A small tracked trencher needs a pair of lengthwise frame members, 600 a year, that carry its 183 kg diesel and join it to the tracks. Measured from the member's rear end, 50 mm square cross members meet its inner side at 185, 475, 780 and 1,235 mm, and 50 mm square arms to the track meet its outer side at 25, 475 and 780 mm, all on its centre line; engine feet stand on top at 525 and 835 mm, each held by a vertical M12 bolt in a 20 mm steel sleeve, and a deck lies on top from 965 to 1,265 mm. At the rear, a plate on the inner side, from 0 to 125 mm, brings in 800 N m at rest from the gear case and raised digging head. Ahead of the last arm the pair also carries 60 kg, centred 340 mm in front of it, and bumps reach 3 g in mud and rain.

The worst section is just ahead of the rear plate, 125 mm from the end. Of the 800 N m, which fades out toward the second arm, 350 / 450 is left there: 620 N m, or 1,870 at 3 g. A 50 × 60 × 4 tube has a section modulus of about 12,800 mm³, so it sees 146 MPa, against the 235 at which S235 yields. The overhanging front sees only 29 MPa.

The tube is 60 mm deep so that its top stands 5 mm above the 50 mm cross members: engine and deck rest on the rails alone. It is sawn to 1,265 mm, to end with the deck. Two 20 mm holes go right through from top to bottom for the sleeves, which keep the engine bolts from crushing the tube. They are drilled in a jig, so both rails match the engine's feet. The open ends get a 0.3 mm chamfer inside and out, for hands and for paint.

The model, in build123d:

```python
"""Frame rail, drawn along z from its rear end, with y vertical.

RAIL_Y and ENGINE_BOLTS are measured forward from the track sprockets' axle, 135 mm behind that end.
"""

from functools import cache
from build123d import *

EDGE_BREAK = 0.3  # on cut edges that a hand meets; where the mill or the tumbler breaks them, it is not drawn
TUBE = 50
TUBE_WALL = 4
TUBE_R = 6
RAIL_HIGH = 60
RAIL_Y = (135, 1400)
RAIL_SLEEVE = (20, 3.5)
ENGINE_BOLTS = (660, 970)


def box_section(w, h, wall=TUBE_WALL, r=TUBE_R):
    with BuildSketch() as sketch:
        RectangleRounded(w, h, r)
        RectangleRounded(w - 2 * wall, h - 2 * wall, r - wall, mode=Mode.SUBTRACT)
    return sketch.sketch


@cache
def make_frame_rail():
    with BuildPart() as part:
        extrude(box_section(TUBE, RAIL_HIGH), RAIL_Y[1] - RAIL_Y[0])
        chamfer(part.faces().filter_by(Plane.XY).edges(), EDGE_BREAK)
        with Locations(*[Plane((0, 0, y - RAIL_Y[0]), z_dir=(0, 1, 0)) for y in ENGINE_BOLTS]):
            Hole(RAIL_SLEEVE[0] / 2)
    return part.part


result = make_frame_rail()
```
